Behind the opening in a sun visor, one part must hold the mirror, guide its sliding door and seat the lamp switch. Datum: the opening's centre, in the blade's seam plane, x along the door's opening travel. The glass is 149 x 64 x 2 mm, on 0.5 mm tape. The door is 160 x 67 x 2 mm and moves 132 mm from a shut position with its rear end at x -76. A strip spring 48 mm long, centred at x 79, presses on its upper edge with 5 N. Two bronze contact leaves, 5 mm wide, clip on near x 134 and 206 beside that edge. Six bezel hooks, 8 mm wide, catch at x 0 and ±46, y ±35, 1.5 mm above the seam. Pegs of 7 mm diameter stand at x 82 and 206, y 0. Front and rear limits are 7 mm above and 1.3 mm below the seam. It gets as hot as 85 °C, and 150,000 are made a year.

Everything stacks within 8.3 mm, so the frame is a stepped tray in PC-ABS, which keeps its size well enough for a sliding fit. Its 1.8 mm floor lies at the rear limit. Tape and glass bring the mirror's face to 3.0 mm, and the door runs on ledges at 3.3 mm, clear of the glass.

Guide walls 67.45 mm apart leave the door 0.45 mm, and end walls 292 mm apart stop it after 132 mm. Outer ribs rise to 7 mm and bear on the blade's front half. A pocket in the upper guide wall holds the strip spring.

The glass has 0.4 mm of room all round. One peg hole is round and the other a slot, so the frame can grow in the heat. Six slots let the bezel's hooks catch under the flange. In a side bay, the contact leaves grip two ribs 1.65 mm thick. Every step is open from front or rear, so the mould needs no slide.

The part in FreeCAD (millimetres):

```python
"""Track frame."""

import math

import FreeCAD as App
import Part
from FreeCAD import Vector

DRAFT = 0.75
PLAY = 0.15  # a side, between moulded pieces
HALF = 10  # half the blade's thickness
CLOTH, WALL = 1, 2
CEILING = HALF - CLOTH - WALL
RIB_FOOT = 1.3
BEZEL_HOOKS_X = [-46, 0, 46]
BEZEL_HOOK_Y = 35.1
BEZEL_HOOK_W = 8
BEZEL_SLOT = 1.85
DOOR_L = 160
DOOR_W = 67
DOOR_X = -76
STROKE = 132
GLASS_L = 149
GLASS_W = 64
GLASS_ROOM = 0.4
FRAME_T, FRAME_W, SEAT_W, STRUT_W, GUIDE_T, GUIDE_H = 1.8, 79, 6, 22, 1.5, 2.9
SEAT_Z, LEDGE_Z = FRAME_T - RIB_FOOT, 3.3
TRACK_END = DOOR_X + DOOR_L + STROKE
TRACK_Y = 0.2  # the door lies against the lower guide wall
PEGS = [(82, 0), (TRACK_END - 10, 0)]
PEG_D = 7
PEG_SLOT = 1.5
SPRING_X = 79
SPRING_ARCH = 42
SPRING_FOOT = 3
CONTACT_T = 0.3
CONTACT_W = 5
CONTACT_R = 0.6
CONTACT_Z = 1.5
CONTACT_ROOT, CONTACT_RIB, CONTACT_NOSE, CONTACT_DROP, CONTACT_TAIL, CONTACT_L = 8, 1.5, 32, 5, 38, 43  # lengths from its fold
CONTACT_PUSH, CONTACT_GAP = 2.2, 1.2  # the door pushes the first leaf so far; its tail meets the second after 0.8, and the rest is wipe, at 0.5 N
CONTACT_SPAN, BAY_X, BAY_W = CONTACT_NOSE + (CONTACT_TAIL + CONTACT_L) / 2, 170, 48
BAY_L = CONTACT_SPAN + CONTACT_T + 2 * PLAY
CONTACTS = [
    App.Placement(
        Vector(BAY_X - CONTACT_SPAN / 2, DOOR_W / 2 - CONTACT_PUSH + CONTACT_DROP, CONTACT_Z + CONTACT_W / 2),
        App.Rotation(),
    )
]
CONTACTS += [
    CONTACTS[0]
    * App.Placement(
        Vector(CONTACT_SPAN, CONTACT_T / 2 + CONTACT_GAP + CONTACT_DROP, 0),
        App.Rotation(Vector(0, 1, 0), 180),
    )
]
UP = Vector(0, 0, 1)


def block(length, width, height, x, y, z):
    """A box centred on (x, y) that stands on z."""
    return Part.makeBox(length, width, height, Vector(x - length / 2, y - width / 2, z))


def prism(outline, z, height):
    """An outline from the XY plane, raised to z and extruded upwards."""
    return Part.Face(outline).extrude(UP * height).translated(UP * z)


def post(length, width, root, tip, x=0, y=0):
    """A rib or block that narrows by the draft from z = root to z = tip."""
    a, b, height = length / 2, width / 2, tip - root
    inset = height * math.tan(math.radians(DRAFT))
    wedge = Part.makeWedge(-a, 0, -b, inset - b, inset - a, a, height, b, b - inset, a - inset)
    # a wedge narrows along y, so stand it up
    return wedge.rotated(Vector(0, 0, 0), Vector(1, 0, 0), 90).translated(Vector(x, y, root))


def rounded(length, width, radius, x=0):
    """A rectangle with round corners, centred on (x, 0)."""
    a, b = length / 2 - radius, width / 2 - radius
    centres = [(a, b), (-a, b), (-a, -b), (a, -b)]
    arcs = [
        Part.makeCircle(radius, Vector(x + cx, cy, 0), UP, 90 * i, 90 * (i + 1))
        for i, (cx, cy) in enumerate(centres)
    ]
    edges = []
    for i, arc in enumerate(arcs):
        edges += [Part.makeLine(arcs[i - 1].Vertexes[-1].Point, arc.Vertexes[0].Point), arc]
    return Part.Wire(edges)


def tray(grow):
    """The frame's pocket for the mirror, and an open-ended bay for the contacts; their walls lie grow further out."""
    x0, x1 = -GLASS_L / 2 - GLASS_ROOM - grow, TRACK_END - 2 + grow
    pocket = rounded(x1 - x0, GLASS_W + 2 * (GLASS_ROOM + grow), 1 + grow, (x0 + x1) / 2)
    left, right, end = BAY_X - BAY_L / 2 - grow, BAY_X + BAY_L / 2 + grow, BAY_W - grow
    bay = Part.makePolygon(
        [Vector(left, 0, 0), Vector(right, 0, 0), Vector(right, end, 0), Vector(left, end, 0), Vector(left, 0, 0)]
    )
    return [pocket, bay]


track, middle, guide = DOOR_L + STROKE, (DOOR_X + TRACK_END) / 2, DOOR_W + 3 * PLAY
strut = GLASS_L / 2 - SEAT_W

# flange
frame = prism(rounded(track + 4 * GUIDE_T, FRAME_W, 3, middle), LEDGE_Z - FRAME_T, FRAME_T)
for outline in tray(GUIDE_T):
    frame = frame.fuse(prism(outline, -RIB_FOOT, LEDGE_Z + RIB_FOOT))

slots = [
    block(BEZEL_HOOK_W + 1, BEZEL_SLOT, 2 * LEDGE_Z, x, way * (BEZEL_HOOK_Y + 0.05 - BEZEL_SLOT / 2), -LEDGE_Z)
    for x in BEZEL_HOOKS_X
    for way in (1, -1)
]
frame = frame.cut(slots)

# guide walls and end stops
walls = block(track + 2 * GUIDE_T, guide + 2 * GUIDE_T, GUIDE_H, middle, TRACK_Y, LEDGE_Z)
walls = walls.cut(block(track, guide, GUIDE_H, middle, TRACK_Y, LEDGE_Z))
hook_gaps = [block(BEZEL_HOOK_W + 1, FRAME_W, GUIDE_H, x, 0, LEDGE_Z) for x in BEZEL_HOOKS_X]
spring_y = TRACK_Y + guide / 2
spring_length = SPRING_ARCH + 2 * SPRING_FOOT + 1
spring_walls = Part.makeBox(
    spring_length + 2 * GUIDE_T,
    FRAME_W / 2 - GUIDE_T / 2 - spring_y,
    GUIDE_H,
    Vector(SPRING_X - spring_length / 2 - GUIDE_T, spring_y, LEDGE_Z),
)
spring_pocket = block(spring_length, FRAME_W - guide, GUIDE_H, SPRING_X, spring_y, LEDGE_Z)  # the door spring's pocket
frame = frame.fuse(walls.cut(hook_gaps).fuse(spring_walls).cut(spring_pocket))

for way in (1, -1):
    frame = frame.fuse(post(track - 4, GUIDE_T, LEDGE_Z, CEILING, middle, way * (FRAME_W - GUIDE_T) / 2))  # these bear on the front shell

# the tray's inside widens upwards by the draft
for floor, mouth in zip(tray(0), tray(HALF * math.tan(math.radians(DRAFT)))):
    frame = frame.cut(
        Part.makeLoft([floor.translated(UP * SEAT_Z), mouth.translated(UP * (SEAT_Z + HALF))], True, True)
    )

# windows in the floor, and the holes for the pegs
window_x0, window_x1 = strut + STRUT_W, PEGS[1][0] - 7.5
windows = [
    rounded(2 * strut, GLASS_W - 2 * SEAT_W, 4),
    rounded(window_x1 - window_x0, GLASS_W - 2 * SEAT_W, 4, (window_x0 + window_x1) / 2),
]
for window in windows:
    frame = frame.cut(prism(window, -FRAME_T, 2 * FRAME_T))
peg_r = PEG_D / 2 + PLAY
frame = frame.cut(Part.makeCylinder(peg_r, 2 * FRAME_T, Vector(*PEGS[0], -FRAME_T)))
x, y = PEGS[1]
x0, x1 = x - PEG_SLOT / 2, x + PEG_SLOT / 2
peg_slot = Part.Wire(
    [
        Part.makeLine(Vector(x0, y - peg_r, 0), Vector(x1, y - peg_r, 0)),
        Part.makeCircle(peg_r, Vector(x1, y, 0), UP, -90, 90),
        Part.makeLine(Vector(x1, y + peg_r, 0), Vector(x0, y + peg_r, 0)),
        Part.makeCircle(peg_r, Vector(x0, y, 0), UP, 90, 270),
    ]
)
frame = frame.cut(prism(peg_slot, -FRAME_T, 2 * FRAME_T))

frame = frame.fuse(post(GUIDE_T, GLASS_W + 2, SEAT_Z, LEDGE_Z - 0.2, GLASS_L / 2 + GLASS_ROOM + GUIDE_T / 2))  # end of the mirror's pocket
for place in CONTACTS:
    x, y, _ = place.multVec(Vector((CONTACT_ROOT + CONTACT_R + CONTACT_T) / 2, (CONTACT_RIB + CONTACT_T) / 2, 0))
    frame = frame.fuse(post(CONTACT_ROOT - CONTACT_R - CONTACT_T, CONTACT_RIB + PLAY, SEAT_Z, CONTACT_Z + CONTACT_W, x, y))  # the leaf's fold grips this
    frame = frame.fuse(post(CONTACT_ROOT / 2, 2 * CONTACT_RIB, SEAT_Z, CONTACT_Z, x, y))  # and stands on this, clear of the floor

result = frame.removeSplitter()
Part.show(result)
```
